- A disabled 161 kg robot is dragged away backwards by this part.
- It sits on the flat tail plate, which is 6.35 mm aluminium 5052.
- Datum: the lug's centre on the outer face of that plate.
- Room: 31 mm to each side, between a hatch and the hull's edge. Connectors begin 82 mm above. It may stand out 50 mm.
- The team's tow hook is 12 mm thick at its mouth.
- Load: 1,600 N, the robot's own weight, up to 30 degrees to either side.
- Outdoors, with mud and knocks.
- Each robot has two: 60 a year.

Towing needs little more than an eye with a broad root. I cut it by laser from 6.35 mm 5052 plate, the same alloy and thickness as the tail, and weld it on standing upright.

The 16 mm eye gives the 12 mm hook 4 mm of play. Its centre stands 22 mm off the plate and the rim has a radius of 17 mm, so the lug stands out 39 mm. Beside the eye, 18 x 6.35 mm of metal carries a straight pull at 14 MPa.

The sideways pull decides the root. The hook bears on the far edge of the eye, 30 mm off the tail. At 30 degrees, 800 N × 30 mm bends the flat plate with 24 N m. A foot 50 mm long turns that into 71 MPa, plus 4 MPa of tension. Welding softens 5052 to a yield of about 90 MPa, so this foot holds with little to spare, and one half as long would fail there.

The part in CadQuery (millimetres):

```python
"""Tow lug."""

from math import acos, atan2, cos, hypot, sin
import cadquery as cq

T_WEB = 6.35
TOW_REACH = 22
TOW_EYE_D = 16
TOW_FOOT = 50
SIDE = "XZ"


def lug_outline(eye, radius, first, last):
    """A sketch of a lug: from first on a tangent to the round end, clockwise round it, and on a tangent to last."""
    def touch(point, way):
        heading = atan2(point[1] - eye[1], point[0] - eye[0]) + way * acos(radius / hypot(point[0] - eye[0], point[1] - eye[1]))
        return eye[0] + radius * cos(heading), eye[1] + radius * sin(heading)

    start, end = touch(first, -1), touch(last, 1)
    return (
        cq.Workplane(SIDE)
        .moveTo(*last)
        .lineTo(*first)
        .lineTo(*start)
        .threePointArc((eye[0] - radius, eye[1]), end)
        .close()
    )


def make_tow_lug():
    return (
        lug_outline((-TOW_REACH, 0), TOW_EYE_D + 1, (0, -TOW_FOOT / 2), (0, TOW_FOOT / 2))
        .moveTo(-TOW_REACH, 0)
        .circle(TOW_EYE_D / 2)
        .extrude(T_WEB / 2, both=True)
    )


result = make_tow_lug()
```
